- Seals the sliding joint between a robot vacuum's floating brush housing and a fixed wall in front of the dust bin.
- Datum: the middle of the throat, and heights above the floor with the brush at rest.
- Housing rim: flat, 90 mm wide, heights 21 to 45.4. Its mouth is 80 mm wide, from 24.8 to 42.2.
- Wall: 1.15 mm from the rim at the bottom, 1.4 mm at the top, but 1.3 mm above the port. Its port is 76 mm wide, from 27 to 41.
- The housing moves up by 5.7 mm and down by 1.3 mm. When fully up, it also tilts away from the wall at the top. When fully down, its top comes 0.3 mm nearer the wall.
- Suction of 2.3 kPa, dust and hair. The floor lifts the brush, and only its own weight brings it down again.
- 60,000 a year.

Free movement matters more than a perfect seal: rubber or squeezed foam could hold the brush off the floor. Felt 1 mm thick leaves 0.15 to 0.4 mm to the wall with the brush at rest, slides without grease if it touches, and does not grind on dust. With the housing fully down, less than 0.1 mm is left at the top above the port, so the felt may touch there.

The frame is 90 x 24 mm with an opening of 80 x 17 mm. Its lower band is 4 mm wide and starts at 21 mm. With the housing fully up, its edge is at 26.7 mm and still covers the port's sill at 27.

The gap, 0.3 mm on average, is the price: 0.3 x 2 x (80 + 17) = 58 mm² against a port of 1,060 mm², and more when the housing is up. The loss of suction has to be tested. A flat outline is die cut from sheet and glued to the rim.

CAD program (build123d, mm):

```python
"""Throat seal, drawn lying flat: X runs across from the throat's middle, Y is the height above the floor, Z the thickness."""

from build123d import *

WALL = 2
ROLLER = (-45, 21)
THROAT_Y = 42
THROAT_Z = (23, 44)
THROAT_RIM = 45
THROAT_FELT = 1


def rect(x0, x1, y0, y1, r=0):
    with BuildSketch() as sketch:
        with Locations(((x0 + x1) / 2, (y0 + y1) / 2)):
            RectangleRounded(abs(x1 - x0), abs(y1 - y0), r) if r else Rectangle(abs(x1 - x0), abs(y1 - y0))
    return sketch.sketch


def make_foam_frame(outer, inner, thickness=3):
    with BuildPart() as seal:
        with BuildSketch():
            add(outer)
            add(inner, mode=Mode.SUBTRACT)
        extrude(amount=thickness)
    return seal.part


low, high = THROAT_Z

result = make_foam_frame(rect(-THROAT_RIM, THROAT_RIM, ROLLER[1], high + 1, 1), rect(-THROAT_Y + WALL, THROAT_Y - WALL, low + WALL, high - WALL, 3), THROAT_FELT)
```
